A cross bar for bolted machine frames, 300 mm long within 0.2 mm, 40 mm square and at most 0.5 kg, has a slot centred on each side, its mouth 10.0 to 10.4 mm wide. Measured from the outer face, M8 hammer nuts (head 19 x 9.8 x 4 mm, 3 mm bevels) clamp at 6 mm, their screws end at up to 12 mm, and a flush cover strip needs a seat 12 mm wide and 1.5 mm deep. On the centre of each end the builder taps M12 for a screw engaged over 25 mm at 25 N m, and he drills by hand on the slots' centre lines. Held at its ends, the bar must take a static 3,000 N pulled outward by one nut at mid-length, with less than 0.5 mm of sag. It is used indoors and handled bare-handed; 100,000 are needed a year.

Four undercut slots and a tappable centre, the same along the whole length, suit an extrusion, and 100,000 bars a year carry the die. I choose aluminium 6063-T6, which flows well into thin hollow walls.

The undercut is 20 mm wide for the 19 mm nut. Its lower sides slope at 45 degrees; straight ones would meet the next slot and cut the core free. This leaves four 2 mm webs. The floor lies 12.5 mm down, 0.5 mm beyond the longest screw, with a V groove to start the drill.

Solid corners would bring the bar to 0.62 kg. Chambers reaching into the lips bring it to 0.45 kg and leave 1.5 mm skins. With a second moment of 9.0 cm⁴, sag is 3,000 x 300³ / (48 x 70,000 x 90,000) = 0.27 mm.

The bore is an 11 mm square with four ribs hollowed to a 10 mm circle: the ribs take the M12 thread, the corners the chips. Lip strength under the nut is still to be tested.

CAD program (CadQuery, mm):

```python
"""Profile. The bar's axis runs along Y from the origin; the outer faces, from which the brief measures, lie 20 mm from it."""

from math import hypot, isclose, radians, sqrt, tan
import cadquery as cq

SIDE = 40
LENGTH = 300
CORNER_R = 3
EDGE_R = 0.4  # least radius of the extrusion die
FACES = 4
MOUTH = 10.2
LIP = 6
UNDERCUT = 20
SLOT_DEPTH = 12.5  # leaves a core 15 square between the slots
WEB = 2  # at 45 degrees, between two slots
WEB_ROOT_R = 1.5
LIP_ROOT_R = 0.5  # leaves a flat seat 19 wide for the nut
STEP_WIDTH = 12  # seat of a cover strip
STEP_DEPTH = 1.5
GROOVE_DEPTH = 0.5  # starts a drill on the slot's centre line
GROOVE_ANGLE = 120
CORE_D = 10
BORE_SQUARE = 11
RIB_ROOT = 5
RIB_FLANK_ANGLE = 55
WALL = 1.5
ELBOW_D = 5.5
ELBOW_AT = 14.5
ARM_LENGTH = 6.5
HALF = SIDE / 2
FLOOR = HALF - SLOT_DEPTH
ARM_WIDTH = LIP - 2 * WALL
WEB_OFFSET = WEB / sqrt(2)
SLOT_CORNERS = [
    (0, FLOOR - GROOVE_DEPTH, EDGE_R),
    (GROOVE_DEPTH * tan(radians(GROOVE_ANGLE / 2)), FLOOR, EDGE_R),
    (FLOOR - WEB_OFFSET, FLOOR, WEB_ROOT_R),
    (UNDERCUT / 2, UNDERCUT / 2 + WEB_OFFSET, WEB_ROOT_R),
    (UNDERCUT / 2, HALF - LIP, LIP_ROOT_R),
    (MOUTH / 2, HALF - LIP, EDGE_R),
    (MOUTH / 2, HALF - STEP_DEPTH, EDGE_R),
    (STEP_WIDTH / 2, HALF - STEP_DEPTH, EDGE_R),
    (STEP_WIDTH / 2, HALF, EDGE_R),
]


def cut_around(body, tool):
    """Cut the tool from the body once per face of the profile."""
    for i in range(FACES):
        body = body.cut(tool.rotate((0, 0, 0), (0, 1, 0), i * 360 / FACES))
    return body


def make_slot():
    """One T-slot, open upward."""
    right = [(x, y) for x, y, _ in SLOT_CORNERS]
    left = [(-x, y) for x, y in reversed(right[1:])]
    return cq.Workplane("XZ").polyline(right + left).close().extrude(-LENGTH)


def make_bore():
    """The square bore, with a hollow-crested rib on each side."""
    rib_height = BORE_SQUARE - CORE_D
    root, crest = RIB_ROOT / 2, RIB_ROOT / 2 - rib_height / tan(radians(RIB_FLANK_ANGLE))
    top = BORE_SQUARE / 2
    core = cq.Workplane("XZ").circle(CORE_D / 2).extrude(-LENGTH)
    rib = (
        cq.Workplane("XZ")
        .polyline([(-root, top), (-crest, top - rib_height), (crest, top - rib_height), (root, top)])
        .close()
        .extrude(-LENGTH)
        .cut(core)
    )
    square = cq.Workplane("XZ").rect(BORE_SQUARE, BORE_SQUARE).extrude(-LENGTH)
    return cut_around(square, rib).edges("|Y").fillet(EDGE_R)


def make_chamber():
    """The chamber of the upper right corner."""
    outer = HALF - WALL
    inner = outer - ARM_WIDTH
    middle = HALF - LIP / 2
    tip = ELBOW_AT - ARM_LENGTH
    tail = tip + ARM_WIDTH / 2
    elbow_r = ELBOW_D / 2
    diagonal = elbow_r / sqrt(2)
    meet = ELBOW_AT - sqrt(elbow_r**2 - (inner - ELBOW_AT) ** 2)  # elbow meets the arm's inner side
    return (
        cq.Workplane("XZ")
        .moveTo(tail, outer)
        .lineTo(ELBOW_AT, outer)
        .lineTo(ELBOW_AT, ELBOW_AT + elbow_r)
        .threePointArc((ELBOW_AT + diagonal, ELBOW_AT + diagonal), (ELBOW_AT + elbow_r, ELBOW_AT))
        .lineTo(outer, ELBOW_AT)
        .lineTo(outer, tail)
        .threePointArc((middle, tip), (inner, tail))
        .lineTo(inner, meet)
        .threePointArc((ELBOW_AT - diagonal, ELBOW_AT - diagonal), (meet, inner))
        .lineTo(tail, inner)
        .threePointArc((tip, middle), (tail, outer))
        .close()
        .extrude(-LENGTH)
        .edges("|Y")
        .sort(lambda e: hypot(e.Center().x - ELBOW_AT, e.Center().z - ELBOW_AT))[:6]  # the six corners round the elbow
        .fillet(EDGE_R)
    )


slot, bore, chamber = make_slot(), make_bore(), make_chamber()
profile = cq.Workplane("XZ").rect(SIDE, SIDE).extrude(-LENGTH).edges("|Y").fillet(CORNER_R)
profile = cut_around(profile, slot)
for x, y, radius in SLOT_CORNERS:  # like corners lie equally far from the axis
    profile = (
        profile.edges("|Y")
        .filter(lambda e: isclose(hypot(e.Center().x, e.Center().z), hypot(x, y), abs_tol=1e-5))
        .fillet(radius)
    )
profile = cut_around(profile.cut(bore), chamber)  # bore and chambers run right through

result = profile
```
